The aluminium base of a vacuum pump has a 104 mm hole in its flat underside, and this part closes it from below against one bar of outside air. With that underside as datum, sensors and their wires hang 21 mm down within the hole's width, a 10 mm water pipe lies flush in a groove 75 to 85 mm from the axis and must stay covered, and six M5 holes, 12 mm deep, sit on a 136 mm circle; the pump's legs begin 92 mm from the axis and the floor is 61 mm below. The base runs at up to 80 °C, only purge nitrogen reaches the inside, and 400 pumps are built a year.

The wires need 21 mm of depth, so the cover is a dish, 104 mm inside and 23 mm deep, with a flat flange round it. Air presses on the dish's floor with 0.1 MPa. At 3 mm thick and held at its edge, the floor sees 0.75 × 0.1 × (52/3)² = 23 MPa, far below the yield of 6061-T6.

The flange is 180 mm across, so it reaches 5 mm past the pipe and stays clear of the legs. Air can pass the screws' holes, so the O-ring lies inside them, on a 115 mm circle. Its groove is 2.3 mm deep for a 3 mm cord, a squeeze of 23%. The flange is 8 mm thick, which leaves 5.7 mm of metal under that groove.

The cover is turned from billet and then drilled. It expands with the aluminium base, and it stays unplated because only nitrogen touches its inside.

The model, in OpenSCAD:

```openscad
// Bottom cover.

$fn = 180;
eps = 0.01;

BOTTOM_SCREWS_R = 68;
BOTTOM_SCREWS_N = 6;
CLEAR = 5.5;  // M5
BOTTOM_R = 90;
BOTTOM_T = 8;
DISH_H = 23;
DISH_WALL = 3;
BOTTOM_SEAL_R = 57.5;
SEAL_W = 4;  // groove for a 3 mm cord
SEAL_H = 2.3;
COLUMN_R = 52;

// Half section: [r, z] or [r, z, chamfer]
BOTTOM = [
    [0, -DISH_H - DISH_WALL],
    [COLUMN_R + DISH_WALL, -DISH_H - DISH_WALL, 2],
    [COLUMN_R + DISH_WALL, -BOTTOM_T],
    [BOTTOM_R, -BOTTOM_T, 0.5],
    [BOTTOM_R, 0, 0.5],
    [COLUMN_R, 0, 0.5],
    [COLUMN_R, -DISH_H, 1],
    [0, -DISH_H]
];

// A half section's points, with its chamfers cut.
function corners(profile) =
    let (n = len(profile))
    [for (i = [0 : n - 1])
        let (here = [profile[i][0], profile[i][1]], edge = profile[i][2])
        each is_undef(edge)
            ? [here]
            : [for (j = [i + n - 1, i + 1])
                let (p = profile[j % n], d = [p[0], p[1]] - here)
                here + d / norm(d) * edge]
    ];

module seal_groove() {
    translate([0, 0, -SEAL_H])
        linear_extrude(SEAL_H + eps)
            difference() {
                circle(r = BOTTOM_SEAL_R + SEAL_W / 2);
                circle(r = BOTTOM_SEAL_R - SEAL_W / 2);
            }
}

module clear_holes() {
    for (k = [0 : BOTTOM_SCREWS_N - 1])
        rotate([0, 0, k * 360 / BOTTOM_SCREWS_N])
            translate([BOTTOM_SCREWS_R, 0, -BOTTOM_T - 1])
                cylinder(d = CLEAR, h = BOTTOM_T + 2);
}

difference() {
    rotate_extrude()
        polygon(corners(BOTTOM));
    seal_groove();
    clear_holes();
}
```
